- Lower half of a robot's controller case. Datum: case centre on the deck, x rearward.
- Board: 72 x 58 x 1.6, with a tongue 41 wide reaching to x 58.5. 2.2 x 6.5 mm screws at (±32.5, ±25.5); solder pins stand 1.2 out below.
- Plugs are pushed down onto the tongue by hand, round x 53. Their tops lie 18.1 above the board's underside, and must stand at least 5 above the lid.
- Lid: completes the case to a height of 26. Four 2.9 mm screws from under the deck pass through the tray into it at (±39.8, ±28.8).
- Deck: conical pips, 3.4 wide and 1.2 high, at (±39.8, 0).
- Room: 72 wide between bridge legs; behind x 53, only 47 wide, as far as x 62.
- Dry rooms; 2 a year.

The outline follows the room: 88 x 66 mm, with a bay 46 mm wide that reaches to x 61 for the ports. It prints in PLA on its floor, without support. Walls are 2 mm thick and the floor 1.6 mm.

The board sits 14.5 mm up on four posts, which puts the plugs' tops at 32.6 mm, 6.6 mm above the lid. The posts have conical feet and 1.8 mm pilots.

Pushing a plug on would bend the tongue, whose nearest screws are at x 32.5. A cross rib at x 45.4, as high as the posts, carries it just ahead of the plugs.

The side walls stop at 7 mm, so the board is easy to reach with the lid off. A lip 0.9 mm thick and 1.5 mm high locates the lid. Posts 6.4 mm across guide the long screws through, and two low bosses have sockets for the deck's pips.

CAD program (build123d, mm):

```python
"""Case tray."""

from build123d import *

UP = (Align.CENTER, Align.CENTER, Align.MIN)
SCREW_CLEAR = 3.3
SMALL_PILOT = 1.8
PIP_D, PIP_H = 3.4, 1.2
FIT = 0.2  # room round a part that lies in a printed seat
CASE_L = 88
CASE_W = 66
CASE_R = 2
CASE_WALL, CASE_FLOOR, TRAY_H, LIP_H = 2, 1.6, 7, 1.5
BAY_END, BAY_W = 61, 46  # the bay with the ports stands out behind the bridge, between the drive mounts
POST_D, CASE_SCREWS = 6.4, [(i * 39.8, j * 28.8) for i in (-1, 1) for j in (-1, 1)]
CASE_PIPS = [(-39.8, 0), (39.8, 0)]
BOARD_Z = 14.5  # high enough that the plugs stand 6.6 out of the lid
BOARD_HOLES = [(i * 32.5, j * 25.5) for i in (-1, 1) for j in (-1, 1)]
GRID = 2.54
PORT_X = 53


def case_outline(inset):
    """The case with its bay, so far inside the outer faces."""
    with BuildSketch() as outline:
        Rectangle(CASE_L - 2 * inset, CASE_W - 2 * inset)
        Rectangle(BAY_END - inset, BAY_W - 2 * inset, align=(Align.MIN, Align.CENTER))
        if inset < CASE_R:
            fillet(outline.vertices(), CASE_R - inset)
    return outline.sketch


def lip_outline(inset, longer):
    """Where the tray's lip runs: along both sides and both ends, clear of the posts."""
    with BuildSketch() as outline:
        Rectangle(CASE_L - 2 * POST_D - 4 + longer, CASE_W - 2 * inset)
        with Locations(((BAY_END - CASE_L / 2) / 2, 0)):
            Rectangle(BAY_END + CASE_L / 2 - 2 * inset, BAY_W - 2 * POST_D + longer)
    return outline.sketch


with BuildPart() as tray:
    extrude(case_outline(0), amount=TRAY_H)
    with BuildSketch(Plane.XY.offset(TRAY_H)):  # lip that locates the lid
        add(lip_outline((CASE_WALL + FIT) / 2, 0))
    extrude(amount=LIP_H)
    with BuildSketch(Plane.XY.offset(CASE_FLOOR)):
        add(case_outline(CASE_WALL))
    extrude(amount=TRAY_H, mode=Mode.SUBTRACT)
    with Locations((PORT_X - 3 * GRID, 0)):  # rib that carries the board where plugs are pushed on
        Box(CASE_WALL, BAY_W - 2 * POST_D, BOARD_Z, align=UP)
    with Locations(*CASE_SCREWS):
        Cylinder(POST_D / 2, TRAY_H, align=UP)
        Cylinder(SCREW_CLEAR / 2, TRAY_H, align=UP, mode=Mode.SUBTRACT)
    with Locations(*BOARD_HOLES):
        Cylinder(2.6, BOARD_Z, align=UP)
        Cone(4, 2.6, TRAY_H, align=UP)
        Cylinder(SMALL_PILOT / 2, BOARD_Z, align=UP, mode=Mode.SUBTRACT)
    with Locations(*CASE_PIPS):
        Cylinder(POST_D / 2, 2 * PIP_H + FIT, align=UP)
        Cone(PIP_D / 2 + FIT, PIP_D / 2 - PIP_H, PIP_H + FIT, align=UP, mode=Mode.SUBTRACT)

result = tray.part
```
